The motor's shaft drives a reducer's first sun gear through this piece, at 3,000 rpm with 1.4 N m, or 2.6 in an emergency stop. Distances run back from its front face, against which the sun's teeth stand. The sun's round shank, 9.02 mm across, reaches in 6 mm.

A ball bearing, 20 x 32 x 7 mm, sits from 3 to 10 mm and must be fixed to this piece both ways. The motor's 11 j6 shaft enters from behind and ends at 7 mm; some shafts are plain and others carry a 4 x 4 mm key. A clamp collar with a 17 mm bore, 10 mm wide, works from 12.5 to 22.5 and is kept in place by a 2 mm cross pin at its middle, which comes in from one side, square to the collar's slit, and ends 6 mm from the axis. The motor's spigot may reach to 27 mm. 1,500 a year.

Plain shafts rule out driving by the key, so the tail must close on the shaft. It is 16.98 mm outside and bored to 11.02, with 3 mm of wall. Two 1 mm slits, 11.5 mm long, part it into halves that the collar can squeeze. A 4.05 mm keyway between the slits lets a keyed shaft in; its key lies free.

The piece is turned from tempered 42CrMo4 and ground on the journal and in both bores. A 22 mm shoulder behind the bearing and a circlip groove in front hold its inner ring. A 19 mm step stops the collar.

The sun's bore is 9 mm, for a 0.02 mm press. Between it and the motor's bore a recess, 15.2 mm across and 2 mm long, gives keyway and grinding a run-out. The 2.5 mm cross hole takes the pin loosely, so the collar can still move as it closes.

The model, in CadQuery:

```python
"""Input hub. z = 0 is the face that the input sun stands on, and the piece runs back toward -z; the keyway lies toward +x, between the slits."""

import cadquery as cq

FIT = 0.02  # play of the tail in the clamp collar
BREAK = 0.3  # chamfer of small edges and of the mouths of holes
IN_BORE = 20
IN_W = 7
IN_JOURNAL = IN_BORE + 0.002  # the sun's shank swells it by up to 0.009, which keeps it within k5
STUB_L = 6
SHANK_D = 9
RELIEF_W = 1.1  # run-out for the grinding wheel
RELIEF_DEPTH = 0.2
IN_CLIP = dict(groove=19, slot=1.3)
MOTOR_FIT = 0.02  # play of the motor's j6 shaft in the hub's F7 bore
HUB_NOSE = 3  # ahead of the bearing
HUB_SHOULDER_D, HUB_SHOULDER_T = 22, 1.5
HUB_STEP_D, HUB_STEP_L = 19, 1  # the collar's stop
TAIL_D, TAIL_L = 17, 11
TAIL_AT = HUB_NOSE + IN_W + HUB_SHOULDER_T + HUB_STEP_L
HUB_L = TAIL_AT + TAIL_L
MOTOR_SHAFT_D = 11  # IEC 63, 11 x 23, plain or with its 4 x 4 key
HUB_BORE = MOTOR_SHAFT_D + MOTOR_FIT
MOTOR_KEYWAY_W, MOTOR_KEYWAY_TO = 4.05, 7.3  # DIN 6885, D10; the key lies free, and the clamp drives
CHIP_ROOM_D, CHIP_ROOM_W = 15.2, 2  # the keyway and the ground bore run out here
SLIT_W, SLIT_L = 1, 11.5
COLLAR_W = 10
COLLAR_AT = TAIL_AT + COLLAR_W / 2
COLLAR_PIN_CLEAR = 2.5


def turned(*corners):
    """A turned piece, through corners (diameter, z)."""
    section = cq.Workplane("XZ").polyline([(d / 2, z) for d, z in corners]).close()
    return section.revolve(360, (0, 0, 0), (0, 1, 0))


def groove(diameter, z, width):
    """The corners of a groove in the journal, from its upper side down to z."""
    return [(IN_JOURNAL, z + width), (diameter, z + width), (diameter, z), (IN_JOURNAL, z)]


tail, shoulder, step = TAIL_D - FIT, -HUB_NOSE - IN_W, HUB_STEP_L - TAIL_AT
outside = [
    (IN_JOURNAL - 2 * BREAK, 0),
    (IN_JOURNAL, -BREAK),
    *groove(IN_CLIP["groove"], -HUB_NOSE, IN_CLIP["slot"]),
    *groove(IN_BORE - 2 * RELIEF_DEPTH, shoulder, RELIEF_W)[:3],
    (HUB_SHOULDER_D, shoulder),
    (HUB_SHOULDER_D, step),
    (HUB_STEP_D, step),
    (HUB_STEP_D, -TAIL_AT),
    (tail, -TAIL_AT),
    (tail, -HUB_L + BREAK),
    (tail - 2 * BREAK, -HUB_L),
]
inside = [
    (HUB_BORE + 2 * BREAK, -HUB_L),
    (HUB_BORE, -HUB_L + BREAK),
    (HUB_BORE, -STUB_L - CHIP_ROOM_W),
    (CHIP_ROOM_D, -STUB_L - CHIP_ROOM_W),
    (CHIP_ROOM_D, -STUB_L),
    (SHANK_D, -STUB_L),
    (SHANK_D, -BREAK),
    (SHANK_D + 2 * BREAK, 0),
]

back = cq.Workplane("XY", origin=(0, 0, -HUB_L))
keyway = back.box(MOTOR_KEYWAY_TO, MOTOR_KEYWAY_W, HUB_L - STUB_L - CHIP_ROOM_W, centered=(False, True, False))
slits = back.box(SLIT_W, HUB_SHOULDER_D, SLIT_L, centered=(True, True, False))
pin_hole = cq.Workplane("YZ", origin=(0, 0, -COLLAR_AT)).circle(COLLAR_PIN_CLEAR / 2).extrude(-TAIL_D)

result = turned(*outside, *inside).cut(keyway).cut(slits).cut(pin_hole)
```
